We need the piece that joins a rear castor to the rocker carrying the drive wheel of a 95 kg indoor robot. Take x forward from the drive axle and y outward from the rocker's middle plane.

The rocker's tail has a flat top from x = -200 to -150, 36 mm wide, with M8 threads at x = -189 and -161 and a reamed 5 mm dowel hole at -175, all at y = 0. The castor swivels about x = -255, y = 20. Its top plate is 85 mm along x and 100 mm along y, with holes for M8 at 60 x 80 mm, and lies level with the top of the tail.

At worst the wheel pushes up with 260 N, 32 mm behind the swivel axis. There is one on each side of the robot, and the two sides are mirror images. 400 a year, indoors.

Tail and castor plate share one level, so a flat plate laid over both does the job without a bend. I laser cut it from 8 mm S355 and zinc plate it. An 85 x 100 mm pad covers the castor plate, and a 36 mm tongue runs forward over the tail.

The worst section is at the rear M8 hole: 260 N x 98 mm = 25 N m on (36 - 9) x 8²/6 = 288 mm³, or 88 MPa, a quarter of the yield strength.

The four castor holes are tapped right through, which gives 8 mm of M8 thread and needs no nuts. The tongue has two 9 mm clearance holes and a reamed 5 mm hole between them, so the dowel sets the position and the screws only clamp. One dowel leaves the angle free: 0.5 mm of play at screws 14 mm away from it is 2° either way, or 3 mm sideways at the castor. The tongue is as wide as the tail, so their edges are held flush while the screws are tightened. As every hole goes through and both faces are alike, the same piece turned over fits the other side. Corners have a 6 mm radius.

The model, in CadQuery:

```python
"""Castor arm. z = 0 is its middle; turned over, it serves the right side."""

import cadquery as cq

CASTOR_PLATE, CASTOR_HOLES = (100, 85, 3), (80, 60)
CASTOR_X, CASTOR_Y = -255, 158
ROCKER_Y = 138
CARRIER_T = 36
TAIL_X = (-200, -150)
ARM_T, ARM_R, ARM_SCREWS_X = 8, 6, (-189, -161)
ARM_DOWEL_X = sum(ARM_SCREWS_X) / 2
DOWEL_D = 5
CLEAR = {3: 3.4, 4: 4.5, 5: 5.5, 6: 6.6, 8: 9}  # clearance holes

PAD_Y = CASTOR_Y - ROCKER_Y
LEFT, RIGHT = CASTOR_X - CASTOR_PLATE[1] / 2, CASTOR_X + CASTOR_PLATE[1] / 2
BOTTOM, TOP = PAD_Y - CASTOR_PLATE[0] / 2, PAD_Y + CASTOR_PLATE[0] / 2

# The left castor arm about its rocker's middle plane: a pad under which the castor is screwed, and a tongue.
arm = (
    cq.Workplane("XY")
    .moveTo(LEFT + ARM_R, BOTTOM)
    .lineTo(RIGHT - ARM_R, BOTTOM)
    # the pad's corner runs straight into the tongue's root: the step is just two radii high
    .tangentArcPoint((ARM_R, ARM_R))
    .tangentArcPoint((ARM_R, ARM_R))
    .lineTo(TAIL_X[1] - ARM_R, -CARRIER_T / 2)
    .tangentArcPoint((ARM_R, ARM_R))
    .lineTo(TAIL_X[1], CARRIER_T / 2 - ARM_R)
    .tangentArcPoint((-ARM_R, ARM_R))
    .lineTo(RIGHT + ARM_R, CARRIER_T / 2)
    .tangentArcPoint((-ARM_R, ARM_R))
    .lineTo(RIGHT, TOP - ARM_R)
    .tangentArcPoint((-ARM_R, ARM_R))
    .lineTo(LEFT + ARM_R, TOP)
    .tangentArcPoint((-ARM_R, -ARM_R))
    .lineTo(LEFT, BOTTOM + ARM_R)
    .tangentArcPoint((ARM_R, -ARM_R))
    .close()
    .extrude(ARM_T / 2, both=True)
)

# the rear plates lie crosswise
arm = (
    arm.faces(">Z")
    .workplane(origin=(CASTOR_X, PAD_Y, 0))
    .rarray(CASTOR_HOLES[1], CASTOR_HOLES[0], 2, 2)
    .hole(8)
)
arm = (
    arm.faces(">Z")
    .workplane(origin=(0, 0, 0))
    .pushPoints([(x, 0) for x in ARM_SCREWS_X])
    .hole(CLEAR[8])
)
arm = arm.faces(">Z").workplane(origin=(ARM_DOWEL_X, 0, 0)).hole(DOWEL_D)

result = arm
```
